This is one half of the closed housing and pistol grip of a hand caulking gun; the other half meets it on the centre plane. Measured from the housing's tail face on the axis of the 7 mm feed rod, a 6 × 28 mm trigger pin lies across the gun 37 mm forward and 24.5 mm towards the grip, and loads this half with 1.05 kN rearwards. A turning cradle has a 58 mm collar from 73.8 to 79.5 mm forward, with a 52 mm neck ahead of it, and pulls this half forward with 825 N. An O-ring on the collar, 59.3 mm outside when free, must drag at 76 mm.

Two drive plates, 26 mm wide, rest 36.3 mm forward. Behind them a brake shoe, 12.6 mm wide and 9 mm long, needs 1 mm of float. The trigger, 18 mm wide at its head and 8 mm at its blade, swings 45° into the grip, which carries a soft cover. Its torsion spring, 8 mm inside and 9.5 mm long, sits on a post of this half 16 mm forward and 31 mm towards the grip. The rod's knob, 12.6 mm wide at its front end, stops on the tail face. We need 100,000 a year, for damp vans and white spirit.

Everything this half holds lies on or across the centre plane, so I part the mould there and let ribs, bosses and half bearings follow the pull. PA6-GF30 with 2.6 mm walls suits the loads, the damp and the solvent.

- **Pivot.** A blind boss takes 4.7 mm of the pin's length: 1,050 / (6 × 4.7) = 37 MPa. A 2.4 mm rib, 40 mm long, carries that thrust into the wall.
- **Collar.** A lip 4 mm thick with a 52.4 mm bore holds the cradle. The chamber's 58.8 mm bore squeezes the O-ring.
- **Rod and brake.** The rod bears in a 7.3 mm guide 10 mm long. Four ribs form the shoe's pocket.
- **Joining.** Five bosses have pilot holes of 0.82 of the screw's diameter. One locating socket is round; three are slots pointing at it, 0.4 to 1 mm longer than wide, so that two mouldings of unlike shrinkage still close.
- **Cover.** The grip is recessed 1.5 mm, with three ribs left standing to key the soft layer.

CAD program (CadQuery, mm):

```python
"""Far shell. The rod's axis is Z, with the tail face at Z 144 and forward along +Z; the grip points along +X.
The half is built on the -Y side, as a near half, and mirrored to +Y at the end."""

from math import atan2, cos, degrees, hypot, radians, sin, sqrt, tan
import cadquery as cq

DRAFT, TURNED_DRAFT = 0.6, 3  # on flat faces, and on the ends of round ones
WALL, COVER, ROOT_FILLET = 2.6, 1.5, 0.7
TAIL_Z, COLLAR_Z, NOSE_Z, TAIL_R, COLLAR_R = 144, 212, 227.5, 15, 32
SLEEVE_Z, SLEEVE_REAR_STEP, SLEEVE_FRONT_STEP = 151.5, 2.3, 1.2
SLEEVE_EDGE = [(-35, 175.5), (14, 196.5), (17.5, 202.5), (35, 202.5)]
SLEEVE_CORE = [(153.5, WALL), (157, 0.6), (174, 0.8), (180, WALL)]  # height, and depth under the cone
LIP, LIP_R, LIP_BEVEL, TAIL_WALL, RIB, RIB_END = 4, 26.2, 1.8, 4, 2.4, 9
GUIDE_D, GUIDE_L, GUSSET, GUSSET_X = 7.3, 10, 3, (-1.5, 4.3)
HOME_X, HOME_H, HOME_LEAD = 3, 1.2, 3  # the drive plates tip about the edge of their raised seat, so far beyond the rod's axis
GRIP_FRONT, GRIP_RAKE, GRIP_END, GRIP_EDGE = 213, 24, 160.5, 1.6
GRIP_BACK = [(2, 153), (20, 148.5), (38, 144), (48, 141.3), (54, 140), (58.5, 142.5), (63.5, 150), (75, 154.5), (86, 151.3),
             (97, 144), (109, 137.7), (121, 133.5), (136, 130.5), (151, 129), (165, 129.5)]
WAIST_X = (54, 71)
ROOT_HALF, WAIST_HALF = 16, 12.5  # half widths
COVER_EDGE = [(57.5, 184.3), (54, 183.5), (50.7, 179.5), (49.3, 173), (50.8, 164), (53.8, 157), (55.6, 149), (54.7, 136)]
COVER_START, COVER_RIM = 61, 2.8
KEY_W, KEY_X, KEY_PITCH, KEY_L = 1, 100, 20, (18, 18.5, 14)
COLLAR_SCREWS = [(x, COLLAR_Z, 3.5, 25, 13, 15) for x in (-25, 25)]
BODY_SCREWS = [(-10, 148.3, 2.9, 16, 8.5, 9.5), (47.5, 149.5, 2.9, 16, 8.5, 12.5), (152, 138, 2.9, 16, 8.5, 8.5)]
SCREWS, BOSS_WALL = COLLAR_SCREWS + BODY_SCREWS, 1.7
SPIGOT_D, SPIGOT_L, SPIGOT_PLAY = 6.8, 2, 0.25  # the collar's bosses plug into each other
SPRING_POST, STOP_POST = (31, 160), (123.5, 144)
PEGS, PEG_D, PEG_PLAY = {SPRING_POST: 13, STOP_POST: 8}, 3.2, 0.25
REGISTER, SOCKET_SLIP = COLLAR_SCREWS[1][:2], 0.008
PIVOT_X, PIVOT_Z, PIVOT_D, PIVOT_L, PIVOT_BOSS_R, PIVOT_RIB_L = 24.5, 181, 6, 28, 7.6, 40
CRANK = 8.3
DRIVE_D = 5
SWING = 45
PIN_PLAY = 0.1
HEAD_HALF = 9
NAPE = 12
SLOT_STEP = 80
SLOT_END = 141.5
STOP_AT = 104
TOP_ANGLE = 48
TOP_OFF = -1.4
BACK_ANGLE = 36
BACK_OFF = 11.9
NECK_HALF = 7
BLADE_HALF = 4
SIDE_PLAY = 0.3
SLOT_PLAY = 0.5
COIL_R = 4.6
COIL_WIRE = 1.2
COIL_REST = 5.1
COIL_Y = 4
COLLAR_FILLET = 1
KNOB_TOP_R = 6.3
PLATE_R = 13
BRAKE_L = 9
BRAKE_LEG = 3
BRAKE_FLOAT = 1
RAIL = 1.6
SLOPE, TURNED_SLOPE, RAKE = tan(radians(DRAFT)), tan(radians(TURNED_DRAFT)), tan(radians(GRIP_RAKE))
LIFT = CRANK * sin(radians(SWING / 2))
PLATE_Z = PIVOT_Z - LIFT + DRIVE_D / 2
SEAT_TOP = PLATE_Z - PLATE_R * SLOPE
BRAKE_Z = SEAT_TOP - HOME_H - RIB - 2 * BRAKE_LEG * SLOPE - BRAKE_FLOAT - BRAKE_L / 2
PARTING = 0.5
RIB_DEPTH = 30


def slanted(angle, along, off, origin=(0, 0)):
    """The point so far along a line at that angle, and so far to its left."""
    c, s = cos(radians(angle)), sin(radians(angle))
    return origin[0] + along * c - off * s, origin[1] + along * s + off * c


def blend(x, ends, first, last):
    t = min(max((x - ends[0]) / (ends[1] - ends[0]), 0), 1)
    return first + (last - first) * t * t * (3 - 2 * t)


def cone_r(z):
    return TAIL_R + (COLLAR_R - TAIL_R) * (z - TAIL_Z) / (COLLAR_Z - TAIL_Z)


def grip_front(x):
    return GRIP_FRONT - RAKE * x


def half_space(origin, normal):
    """A block on the side of a plane that its normal points to."""
    return cq.Workplane(cq.Plane(origin, normal=normal)).rect(600, 600).extrude(300)


def turned(*points):
    """An outline of radius and height, revolved about Z; a third number rounds that corner."""
    profile = cq.Sketch().polygon([p[:2] for p in (*points, points[0])])
    for x, y, r in (p for p in points if len(p) == 3):
        profile = profile.reset().vertices(cq.selectors.NearestToPointSelector((x, y, 0))).fillet(r)
    return cq.Workplane("YZ").placeSketch(profile.reset()).revolve(360, (0, 0, 0), (0, 1, 0))


def socket_outline(x, y, z, width):
    """A circle at the register, and elsewhere a slot that points at it."""
    away = x - REGISTER[0], z - REGISTER[1]
    slip = round(SOCKET_SLIP * hypot(*away), 1)
    plane = cq.Workplane("XZ", origin=(x, y, z))
    if not slip:
        return plane.circle(width / 2)
    return plane.slot2D(width + slip, width, degrees(atan2(away[1], away[0])))


def rib(x, z, width, height, angle=0, top=PARTING, depth=RIB_DEPTH):
    """A rib of that size at its top, which its draft thickens towards the root."""
    a, growth = radians(angle), 2 * depth * SLOPE
    root = cq.Plane((x, top - depth, z), (cos(a), 0, sin(a)), (0, -1, 0))
    return cq.Workplane(root).rect(width + growth, height + growth).extrude(-depth, taper=DRAFT)


def trigger_stop():
    """The closed trigger's stop and the peg's post in its middle, lofted from their common outline."""
    closed = BACK_ANGLE - SWING
    x, z = slanted(closed, STOP_AT, -BACK_OFF - 0.02 - 8, (PIVOT_X, PIVOT_Z))
    a = radians(closed)
    top = (
        cq.Workplane(cq.Plane((x, PARTING, z), (cos(a), 0, sin(a)), (0, -1, 0)))
        .rect(RIB, 16)
        .extrude(-1)
        .union(socket_outline(STOP_POST[0], PARTING, STOP_POST[1], 2 * PEG_D).extrude(-1))
        .faces("<Y")
        .wires()
        .val()
    )
    root = top.offset2D(RIB_DEPTH * SLOPE, "intersection")[0].translate(cq.Vector(0, -RIB_DEPTH, 0))
    return cq.Workplane(obj=cq.Solid.makeLoft([top, root]))


def grip(root_inset, inset, front_inset):
    """The near half of the grip, or a skin so far inside it."""
    back = cq.Edge.makeSpline([cq.Vector(*p) for p in GRIP_BACK]).positions([i / 400 for i in range(401)])
    sections = []
    for x in (p.x for p in back[::10]):
        t = blend(x, (36, 52), root_inset, inset)
        low = max(p.y + sqrt(t * t - (p.x - x) ** 2) for p in back if abs(p.x - x) <= t)
        high, y = grip_front(x) - front_inset, t - blend(x, WAIST_X, ROOT_HALF, WAIST_HALF)
        edge = high + (y + GRIP_EDGE) * SLOPE
        rise, full = (edge - GRIP_EDGE - low) * blend(x, WAIST_X, 0.2, 0.68), blend(x, WAIST_X, 0.9, 0.66)
        sections.append(
            cq.Workplane("YZ", origin=(x, 0, 0))
            .moveTo(1, low)
            .lineTo(1, high + SLOPE)
            .lineTo(y + GRIP_EDGE, edge)
            .bezier([(y, edge), (y, edge - GRIP_EDGE)], includeCurrent=True)
            .lineTo(y, low + rise)
            .bezier([(y, low + rise * (1 - full)), (y * full, low - y * full * 2 * SLOPE), (1, low)], includeCurrent=True)
            .wire()
            .val()
        )
    body = cq.Workplane(obj=cq.Solid.makeLoft(sections))
    body = body.intersect(half_space((GRIP_END - inset, 0, 0), (-1, 2 * SLOPE, 0)))
    if not inset:
        body = body.faces(">X").edges("not >Y").fillet(1.2)
    return body


def sleeve():
    """The raised band on the chamber's cone."""
    return (
        cq.Workplane("XZ", origin=(0, PARTING, 0))
        .polyline([(35, TAIL_Z), *SLEEVE_EDGE[::-1], (-35, TAIL_Z)])
        .close()
        .extrude(35, taper=DRAFT)
        .intersect(turned((0, SLEEVE_Z - TAIL_R * TURNED_SLOPE), (cone_r(SLEEVE_Z) + SLEEVE_REAR_STEP, SLEEVE_Z),
                          (COLLAR_R + SLEEVE_FRONT_STEP, COLLAR_Z), (0, COLLAR_Z)))
    )


def cover_zone():
    """Where the soft cover lies, between the front rim and round the three key ribs."""
    rim = [(x, grip_front(x) - COVER_RIM) for x in (COVER_START, GRIP_END + 5)]
    edge = (
        cq.Workplane("XZ", origin=(0, 2, 0))
        .moveTo(*rim[0])
        .spline(COVER_EDGE, includeCurrent=True)
        .lineTo(COVER_EDGE[-1][0], 120)
        .lineTo(rim[1][0], 120)
        .lineTo(*rim[1])
        .close()
        .val()
    )
    along = cq.Vector(-2 * SLOPE, -1, 3 * SLOPE) * (ROOT_HALF + 4)
    zone = cq.Workplane(obj=cq.Solid.extrudeLinear(cq.Face.makeFromWires(edge), along))
    growth = 2 * WAIST_HALF * SLOPE
    for i, length in enumerate(KEY_L):
        x = KEY_X + i * KEY_PITCH
        zone = zone.cut(
            cq.Workplane("XZ", origin=(x, -1, grip_front(x) - COVER_RIM))
            .slot2D(2 * length + growth, KEY_W + growth, 90)
            .extrude(WAIST_HALF, taper=DRAFT)
        )
    return zone


def housing_outside():
    """The outer form of a half of the housing, without its cover."""
    return (
        grip(0, 0, 0)
        .cut(cover_zone().cut(grip(COVER, COVER, -1)))
        .union(turned((0, TAIL_Z), (KNOB_TOP_R, TAIL_Z), (TAIL_R, TAIL_Z + (TAIL_R - KNOB_TOP_R) * TURNED_SLOPE), (COLLAR_R, COLLAR_Z),
                      (COLLAR_R, NOSE_Z - (COLLAR_R - LIP_R + 1) * TURNED_SLOPE), (LIP_R - 1, NOSE_Z), (0, NOSE_Z)))
        .union(sleeve())
        .intersect(half_space((0, 0, 0), (0, -1, 0)))
    )


def housing_ribs():
    """The ribs and bosses that stand up to the parting."""
    pocket_z = BRAKE_Z - BRAKE_L / 2 - 2 * BRAKE_LEG * SLOPE
    growth = RIB_DEPTH * SLOPE
    # The four ribs of the brake's pocket, the drive plates' seat, the closed trigger's stop, screw bosses and the posts for the pegs' sockets
    ribs = rib(RIB_END - 20, SEAT_TOP - HOME_H - RIB / 2, 40, RIB)
    ribs = ribs.union(rib(RIB_END - 20, pocket_z - RIB / 2, 40, RIB))
    for side in (-1, 1):
        ribs = ribs.union(rib(side * (RIB_END - RIB / 2), BRAKE_Z, RIB, BRAKE_L + RIB))
    ribs = ribs.union(rib((RIB_END - HOME_X) / 2, SEAT_TOP - RIB / 2, RIB_END + HOME_X, RIB))
    gusset_l = pocket_z - TAIL_Z - RIB
    for x in GUSSET_X:  # gussets lengthen the rod's guide, and back the tail wall where the knob stops
        ribs = ribs.union(rib(x, TAIL_Z + 1 + gusset_l / 2, GUSSET, gusset_l))
    ribs = ribs.union(trigger_stop())
    for x, z, d, *_ in SCREWS:
        ribs = ribs.union(
            cq.Workplane("XZ", origin=(x, PARTING - RIB_DEPTH, z))
            .circle(d + BOSS_WALL + growth)
            .extrude(-RIB_DEPTH, taper=DRAFT)
        )
    # ribs tie the last boss to the walls of the grip's end
    last = SCREWS[-1][:2]
    ribs = ribs.union(rib(*last, RIB, 14)).union(rib(*slanted(30, 4, 0, last), 8, RIB, 30))
    x, z = SPRING_POST
    return ribs.union(
        socket_outline(x, PARTING - RIB_DEPTH, z, 2 * PEG_D + 2 * growth).extrude(-RIB_DEPTH, taper=DRAFT)
    )


def housing_room():
    """The hollow of a half of the housing and its openings, round the ribs and bosses."""
    inner, lip_z, tail, pivot = COLLAR_R - WALL, NOSE_Z - LIP, TAIL_Z + TAIL_WALL, (PIVOT_X, PIVOT_Z)
    room = grip(WALL, WALL + COVER, WALL + 0.3).intersect(half_space((RIB_END + 1, 0, 0), (1, 0, 0)))
    room = room.union(
        turned((0, TAIL_Z - 2), (GUIDE_D / 2, TAIL_Z - 2), (GUIDE_D / 2, tail), (cone_r(tail) - WALL, tail + 10 * TURNED_SLOPE),
               *[(cone_r(z) - depth, z) for z, depth in SLEEVE_CORE], (inner, COLLAR_Z),
               (inner, lip_z - (inner - LIP_R) * TURNED_SLOPE, ROOT_FILLET), (LIP_R, lip_z, COLLAR_FILLET),
               (LIP_R, NOSE_Z - LIP_BEVEL), (LIP_R + LIP_BEVEL + 2, NOSE_Z + 2), (0, NOSE_Z + 2)))
    # Trigger slot: the open trigger stops on its front end
    for end, half in ((SLOT_STEP, NECK_HALF), (SLOT_END, BLADE_HALF)):
        corners = [slanted(TOP_ANGLE, along, TOP_OFF + 0.06, pivot) for along in (NAPE + 12, NAPE + 4)]
        corners += [slanted(90 - GRIP_RAKE, along, 0, (end, grip_front(end))) for along in (-4.5, 2)]
        room = room.union(cq.Workplane("XZ").polyline(corners).close().extrude(half + SLOT_PLAY, both=True, taper=DRAFT))
    room = room.cut(housing_ribs())
    # A lead-in lifts the plates on to their seat
    room = room.union(
        cq.Workplane("YZ", origin=(-HOME_X - 1, 0, 0))
        .polyline([(0.6, SEAT_TOP - HOME_H + 0.1), (0.6, PLATE_Z), (-HOME_LEAD, PLATE_Z)])
        .close()
        .extrude(HOME_X + RIB_END + 2)
    )
    # The pivot's boss, and the rib that carries its thrust
    boss_root, boss_l = cq.Workplane("XZ", origin=(PIVOT_X, -ROOT_HALF, PIVOT_Z)), HEAD_HALF + SIDE_PLAY - ROOT_HALF
    room = room.cut(boss_root.circle(PIVOT_BOSS_R).extrude(boss_l, taper=DRAFT))
    boss_root = cq.Workplane("XZ", origin=(PIVOT_X, -ROOT_HALF, PIVOT_Z))
    room = room.cut(boss_root.rect(RIB, PIVOT_RIB_L).extrude(boss_l, taper=DRAFT))
    # A rail keeps the trigger's spring on the far post
    room = room.cut(rib(*SPRING_POST, RAIL, 2 * COIL_R + COIL_WIRE, top=-COIL_REST - COIL_Y, depth=ROOT_HALF))
    # the rod bears in its guide and runs clear of the ribs
    guide_end, clear_r = TAIL_Z + GUIDE_L, GUIDE_D / 2 + 0.4
    clear_end = guide_end + PLATE_Z - TAIL_Z
    room = room.union(turned((0, TAIL_Z - 1), (GUIDE_D / 2, TAIL_Z - 1), (GUIDE_D / 2, guide_end),
                             (clear_r, guide_end), (clear_r, clear_end), (0, clear_end)))
    room = room.union(
        cq.Workplane("XZ", origin=(PIVOT_X, 0, PIVOT_Z)).circle((PIVOT_D + PIN_PLAY) / 2).extrude(PIVOT_L / 2 + 0.3)
    )
    for x, z, d, _, _, pilot in SCREWS:
        room = room.union(
            cq.Workplane("XZ", origin=(x, 0.8, z)).circle(0.82 * d / 2).extrude(pilot + 0.8, taper=DRAFT)
        )
    # Sockets for the near half's pegs and spigots
    sockets = [(x, z, PEG_D + PEG_PLAY, depth) for (x, z), depth in PEGS.items()]
    sockets += [(x, z, SPIGOT_D + SPIGOT_PLAY, SPIGOT_L + 0.3) for x, z, *_ in COLLAR_SCREWS]
    for x, z, width, depth in sockets:
        room = room.union(socket_outline(x, 0.8, z, width).extrude(depth + 0.8, taper=DRAFT))
    return room


result = housing_outside().cut(housing_room()).mirror("XZ")
```
